- Purpose: joins a side plate of a mill's body to the stand rail under it, so that the body can be unbolted.
- Datum: middle of the side plate's lower edge, on its outer face. The plate is 5 mm thick and 880 mm long, and its edge is level with the rail's top.
- The rail's flange reaches 50 mm outwards from the datum. It has 11 mm holes at 0, ±190 and ±380 mm, 28 mm out.
- Two bearing struts, 35 mm angles, land on this part near its outer edge. They take up 135 to 170 mm either side of the middle.
- Worst side: 4.2 kN down, 2.9 kN lengthways, and a tipping couple of 1.8 kN·m.
- Vibration at 30 Hz, dust.
- 120 needed a year.

A rolled 50 × 50 × 5 mm angle in S235 gives one leg to weld to the side plate and one to lie on the rail. It is sawn to the plate's full 880 mm, so the load enters the thin plate along its whole length.

The lower leg covers the 50 mm flange exactly. It has five 11 mm holes for M10 bolts, in line with the rail's. With the holes 28 mm out, a bolt's 16 mm hexagon stays about 14 mm clear of the upright leg. Lengthways, the bolts at ±190 mm clear the struts by about 11 mm, which leaves room for an ordinary socket.

Five bolts share the 2.9 kN as about 0.6 kN each. The angle is drilled before welding and painted after it.

CAD program (OpenSCAD, mm):

```openscad
// Foot angle. The origin is the datum; x points outwards, y up and z along the side plate.

$fn = 96;

WEB = 5; // wall of the angle; it is drawn without its root radius
ANGLE = 50;
CLEAR_M10 = 11;
BODY_BOLTS = [for (k = [-2:2]) 190 * k];
BOLT_GAUGE = 28;
HOOD_R = 440;
leg = ANGLE;
length = 2 * HOOD_R;
holes = BODY_BOLTS;
d = CLEAR_M10;
gauge = BOLT_GAUGE;
eps = 0.01;

module bar() {
    linear_extrude(height = length, center = true)
        polygon([[0, 0], [leg, 0], [leg, WEB], [WEB, WEB], [WEB, leg], [0, leg]]);
}

module bolts() {
    for (z = holes)
        translate([gauge, -eps, z])
            rotate([-90, 0, 0])
                cylinder(d = d, h = WEB + 2 * eps);
}

difference() {
    bar();
    bolts();
}
```
